- The cover's half of a hinge on a sheet-steel box; two hinges carry the cover.
- Datum: the axis of the hinge pin, 4 mm in diameter.
- The fixed half leaves 20.6 mm free along the pin.
- The cover's rim is 1.2 mm steel. Its inner face lies 4.1 mm from the pin's axis; it starts 5 mm beyond the axis and meets the cover's face at 23.8 mm.
- An M5 screw comes through the rim from outside, 13.5 mm from the axis. Nobody can hold a nut inside.
- Load at the pin: 75 N across the leaf, away from the rim, and 40 N along it, from the cover's weight and a push on the open cover.
- Swings 100 degrees. Indoors, with splashes.
- 3,000 a year.

The leaf wraps the pin and lies flat inside the rim, so one strip with a curled end does the job. DC01 of 2 mm curls without cracking round a 4.2 mm bore. The outside of the curl is then 4.1 mm from the axis, in line with the rim's inner face, and the leaf needs no offset.

It is 20 mm wide, with 0.6 mm of play between the fixed knuckles, and 22 mm long, just short of the cover's face. A 6.4 mm hole takes a pressed-in M5 nut, so the screw is driven from outside alone.

The weakest place is that hole. There 75 x 13.5 + 40 x 3.1 = 1,137 N·mm acts on (20 - 6.4) x 2² / 6 = 9.1 mm³, which gives 125 MPa, below the steel's yield of about 140. The blank is laser cut, curled, tumbled and zinc plated.

The part in CadQuery (millimetres):

```python
"""Moving leaf."""

import math

import cadquery as cq

HINGE_SCREW_Z = 13.5
KNUCKLE_R = 2.1
LEAF_T = 2
MOVING_W = 20


def leaf(width, length):
    """A hinge leaf that runs down from its curled knuckle."""
    r_in, r_out = KNUCKLE_R, KNUCKLE_R + LEAF_T

    def at(r, angle):
        a = math.radians(angle)
        return r * math.cos(a), r * math.sin(a)

    return (
        cq.Workplane("XZ")
        .moveTo(r_in, -length)
        .lineTo(r_out, -length)
        .lineTo(r_out, 0)
        .threePointArc(at(r_out, 140), at(r_out, 280))
        .lineTo(*at(r_in, 280))
        .threePointArc(at(r_in, 140), (r_in, 0))
        .close()
        .extrude(width / 2, both=True)
    )


screw_hole = (
    cq.Workplane("YZ")
    .workplane(offset=KNUCKLE_R)
    .center(0, -HINGE_SCREW_Z)
    .circle(6.4 / 2)
    .extrude(LEAF_T)
)

result = leaf(MOVING_W, 22).cut(screw_hole)
```
